The drop-down end of a cargo bed, 890 mm wide, is a rectangular frame with a thin steel sheet welded to one side, and this part forms its long top and bottom members. At the corners it meets upright 20 mm square tubes whose centres are 862 mm apart. The bottom member also carries welded hinge knuckles, 20 mm in diameter, with their axis 20 mm below its own centre line. When the end is lowered level, a person or crate may put 1 kN on the middle of the outer member, which is held only at its ends. It lives outdoors in mud. With four in each robot, 4,000 are needed a year.

With 1 kN in the middle of an 862 mm span, the bending moment is 215 N m. A 20 mm square tube with a 2 mm wall sees about 300 MPa, which S355 takes. With a 1.5 mm wall it would be 358 MPa, just over yield. The sheet helps somewhat, but I don't count on it.

The same tube serves top and bottom, so there is only one length to saw and nothing to mix up.

Both ends are mitred at 45°, giving 882 mm on the long side and 4 mm of room at each side of the bed. Mitres close the tube's ends against the uprights, so no caps are needed and the weld runs round the corner. The 20 mm size matches the uprights, which keeps the frame flat for the sheet.

The part in FreeCAD (millimetres):

```python
"""Gate rail."""

import math
import FreeCAD as App
import Part
from FreeCAD import Vector

BED_X = 445
FRAME = 20
GATE_WALL = 2
BOARD_T = 1
TONGUE_GAP = 3
GATE_L = 2 * (BED_X - BOARD_T - TONGUE_GAP)


def tan(degrees):
    return math.tan(math.radians(degrees))


def rounded_bar(x, length, w, h, radius):
    """Solid bar from x along +x, centred on the x axis, its long edges rounded."""
    bar = Part.makeBox(length, w, h, Vector(x, -w / 2, -h / 2))
    long_edges = [e for e in bar.Edges if abs(e.Vertexes[0].X - e.Vertexes[1].X) > length / 2]
    return bar.makeFillet(radius, long_edges)


def box_tube(length, w, h, wall, start=0, end=0):
    """Hollow section from x = 0 to length, w along y and h along z, its ends mitred about z."""
    outer = rounded_bar(-w, length + 2 * w, w, h, 1.5 * wall)
    inner = rounded_bar(-w, length + 2 * w, w - 2 * wall, h - 2 * wall, 0.5 * wall)
    tube = outer.cut(inner)

    mitred = Part.Face(Part.makePolygon([
        Vector(-w * tan(start), -w, -h),
        Vector(length - w * tan(end), -w, -h),
        Vector(length + w * tan(end), w, -h),
        Vector(w * tan(start), w, -h),
        Vector(-w * tan(start), -w, -h),
    ])).extrude(Vector(0, 0, 2 * h))
    return tube.common(mitred)


outside = GATE_L
wall = GATE_WALL

result = box_tube(outside - FRAME, FRAME, FRAME, wall, 45, -45)
Part.show(result)
```
